Under each long edge of a rover's removable deck, something has to tie the deck and its 4.8 kg load to the side wall. Take the corner where the wall's inner face meets the deck's underside, at the deck's mid-length, as datum. Two M3 screws come through the 6 mm wall, 18 mm down and 34 mm to the front and rear. From above, through the 6 mm deck and all 8 mm from the wall, come one M3 screw 21 mm forward and two M4 load bolts 34 mm to the front and rear. The deck is removed often, so the threads must last. Each wall's share of the load is 24 N. Left and right walls both need one, 20 a year in all.

Threads in two directions in a small block, at 20 a year, make this a PETG print with melted-in brass inserts, which outlast threads cut in plastic.

Two ears, 10 mm wide and 7 mm thick, hang 24 mm down the wall and take the wall screws. Two bosses under the deck, 24 × 14 mm and 11.5 mm high, take the screws from above. The 9.5 mm deep hole for the M4 insert leaves 2 mm of floor. A 6 × 4 mm rail joins the two ends, so the spacing is right before any screw goes in.

The forward M3 screw falls on opposite ends of the piece on the left and right walls. I give both bosses an insert hole, 21 mm each side of the middle, and one shape then fits either wall. It prints on its back, without supports.

The model, in FreeCAD:

```python
"""Deck cleat. Holds the deck and the payload to a side plate, and fits either side. Its back lies on z = 0; the deck lies on y = 0."""

import FreeCAD as App
import Part
from FreeCAD import Vector

INSERT_D, INSERT_L = 4, 5  # heat-set insert M3
INSERT_HOLE = INSERT_L + 1.5
M4_INSERT_D, M4_INSERT_L = 5, 8
SHEET = 6
BODY_W = 200
INNER_W = BODY_W - 2 * SHEET
DECK_SCREW_X, DECK_SCREW_Y = 86, -21
PAYLOAD_Y = 34  # M4 load bolts and wall screws, to the front and rear of the deck's middle
CLEAT_EAR, CLEAT_BOSS, CLEAT_RAIL, CLEAT_DROP = (10, 24, 7), (24, 11.5, 14), (6, 4), 18  # length, height, thickness


def hung(x, length, height, thickness):
    """Box centred on x that hangs from the deck, with its back on z = 0."""
    return Part.makeBox(length, height, thickness, Vector(x - length / 2, -height, 0))


cleat = hung(0, 2 * PAYLOAD_Y, *CLEAT_RAIL)
cleat = cleat.multiFuse([hung(x, *CLEAT_EAR) for x in (-PAYLOAD_Y, PAYLOAD_Y)]).removeSplitter()
corners = [
    e for e in cleat.Edges
    if e.CenterOfMass.y < -CLEAT_EAR[1] + 0.01 and e.BoundBox.ZLength > CLEAT_EAR[2] / 2
]
cleat = cleat.makeFillet(3, corners)

boss_x = PAYLOAD_Y + (CLEAT_EAR[0] - CLEAT_BOSS[0]) / 2
cleat = cleat.multiFuse([hung(x, *CLEAT_BOSS) for x in (-boss_x, boss_x)]).removeSplitter()

screw_z = INNER_W / 2 - DECK_SCREW_X
down = Vector(0, -1, 0)
holes = []
for side in (-1, 1):
    holes.append(Part.makeCylinder(INSERT_D / 2, CLEAT_EAR[2] + 2, Vector(side * PAYLOAD_Y, -CLEAT_DROP, -1)))
    holes.append(Part.makeCylinder(INSERT_D / 2, INSERT_HOLE, Vector(side * abs(DECK_SCREW_Y), 0, screw_z), down))
    holes.append(Part.makeCylinder(M4_INSERT_D / 2, M4_INSERT_L + 1.5, Vector(side * PAYLOAD_Y, 0, screw_z), down))
cleat = cleat.cut(holes)

result = cleat
Part.show(result)
```
